A small camera on a robot's upper arm looks back along the arm toward the shoulder. It sits where a 50 mm tube ends and a 40 mm tube goes on out of it.

Distances run along the arm from the face that the camera sits on:

- The 50 tube ends at 19. Two loose keys lie in open slots in its last 18 mm, flush with its outside, and must be kept in.
- The 40 tube continues beyond, with a 5 mm cable hole at 23. A 45.4 sleeve is bonded round its near end, inside the 50 tube, and the elbow's gearbox is bonded to its far end.
- The camera has an M16 x 1 stud, 14 long, and a body 21 across flats. Its 2 mm cable leaves the stud's end and must reach the tube's hole without showing.
- A lamp needs a 10 mm mounting hole beside the camera.
- The mount must come off for service and withstand a 100 N pull on the camera.
- Outdoor use; 50 a year.

One collar can hold the camera, hide its cable and close the key slots. I mill it from 6061-T6 as an eight-sided block, 56 across flats and 32 long.

A 50.15 bore, 19 deep, slips over the thick tube and covers the keys. A 40.15 bore runs on over the thin one. A closed ring couldn't come off for service: its 40.15 bore passes neither the 45.4 sleeve nor the gearbox. So the collar, once bored, is split in two by a 1 mm cut through the tube's axis and the middle of the flat between the lamp's lug and the side opposite the eye. The mill stops the cut 0.5 short of the camera's face. This web keeps the halves together as a pair, and the model shows the collar with it; it must be sawn through and filed flat before the collar is fitted. The cut lies 65 degrees from the nearer key, so both keys stay covered. Two M3 x 16 cap screws across the cut, one on each side of the tube, 24 from its axis and at 25.5, clamp the halves on the thin tube. Their heads are sunk in the half without the eye. Tightened to 0.8 N m, each pulls with about 1.3 kN. At a friction of 0.15 the halves then hold 800 N along the tube and 16 N m round it; 100 N on the camera, 38 from the axis, asks for 3.8 N m. Round the thick tube 2.9 mm of wall remains at the flats, a little less at the lead-in.

The camera's eye stands 38 mm from the tube's axis. The corners of its 21 mm hexagon reach 12.1, so it clears the 50 tube by 0.9 in any position. The M16 thread is 27 deep, which leaves a chamber behind the stud. A 5 mm cross hole at 23 leads from there into the tube; its outer end is tapped M6 for a plug. A second lug has the 10 mm hole for the lamp.

The model, in CadQuery:

```python
"""Upper camera clamp."""

import math
import cadquery as cq

LEAD_IN = 0.5  # chamfer at the mouth of a milled seat
GLUE_GAP = 0.15  # play on the diameter of both bores; this collar isn't glued
UPPER_TUBE, UPPER_TUBE_END = (50, 45), 415
THIN_TUBE = (40, 36)
CLAMP_L = 32
SPLIT = 1  # the cut that parts the collar, so that it comes off the tubes
SPLIT_WEB = 0.5  # left across the cut at the camera's face, and sawn through before fitting
SPLIT_SCREWS = (24, 25.5, 9)  # from the tube's axis, from the camera's face, and from the middle of the cut to the heads' seats
UPPER_CLAMP_AF = 56
UPPER_CLAMP_AT = 396
UPPER_EYE = 38
EYE_D = 24
EYE_THREAD = 16
DUCT_D = 5
EYE_DUCT_AT = 23  # behind the face that the small camera sits on

across = UPPER_CLAMP_AF
eye = UPPER_EYE

a, b = across / 2, across / 2 * math.tan(math.radians(22.5))
clamp = (
    cq.Workplane("XY")
    .polyline([(-a, -b), (-b, -a), (b, -a), (eye + EYE_D / 2, -8), (eye + EYE_D / 2, 8), (b, a), (-b, a), (-a, b)])
    .close()
    .extrude(CLAMP_L)
    .edges("|Z and (not >X)")
    .fillet(2)
    .edges("|Z and >X")
    .fillet(7)
)

# a second eye, for a lamp
lug = (
    cq.Workplane("XY")
    .polyline([(-b, a), (b, a), (7, a + 16), (-7, a + 16)])
    .close()
    .moveTo(0, a + 7)
    .circle(5)
    .extrude(CLAMP_L)
    .edges("|Z and >Y")
    .fillet(7)
)
clamp = clamp.union(lug)

under = cq.Workplane(cq.Plane((0, 0, 0), (1, 0, 0), (0, 0, -1)))
upper_bore = UPPER_TUBE[0] + GLUE_GAP
clamp = (
    clamp.copyWorkplane(under)
    .pushPoints([(0, 0)])
    .cskHole(upper_bore, upper_bore + 2 * LEAD_IN, 90, UPPER_TUBE_END - UPPER_CLAMP_AT)
    .copyWorkplane(under)
    .pushPoints([(0, 0)])
    .hole(THIN_TUBE[0] + GLUE_GAP, CLAMP_L)
    .copyWorkplane(under)
    .pushPoints([(eye, 0)])
    .hole(EYE_THREAD, EYE_DUCT_AT + 4)
)

side = cq.Workplane("YZ", origin=(eye + EYE_D / 2, 0, EYE_DUCT_AT))
clamp = (
    clamp.copyWorkplane(side)
    .pushPoints([(0, 0)])
    .hole(DUCT_D, eye)
    .copyWorkplane(side)
    .pushPoints([(0, 0)])
    .hole(6, 6)  # plugged
)

out, up, seat = SPLIT_SCREWS
seam = cq.Workplane(cq.Plane((0, 0, up), (-1, 1, 0), (-1, -1, 0)))  # the middle of the cut, facing the half without the eye
spots = [(out, 0), (-out, 0)]
clamp = (
    clamp.copyWorkplane(seam.workplane(offset=a))
    .pushPoints(spots)
    .hole(6, a - seat)  # for the heads of M3 cap screws
    .copyWorkplane(seam.workplane(offset=seat))
    .pushPoints(spots)
    .hole(3.4, seat)
    .copyWorkplane(seam)
    .pushPoints(spots)
    .hole(3, seat)
)

# the web alone still joins the halves
split = (
    cq.Workplane("XY")
    .box(2 * across, SPLIT, CLAMP_L, centered=(True, True, False))
    .rotate((0, 0, 0), (0, 0, 1), 135)
    .translate((0, 0, SPLIT_WEB))
)

result = clamp.cut(split)
```
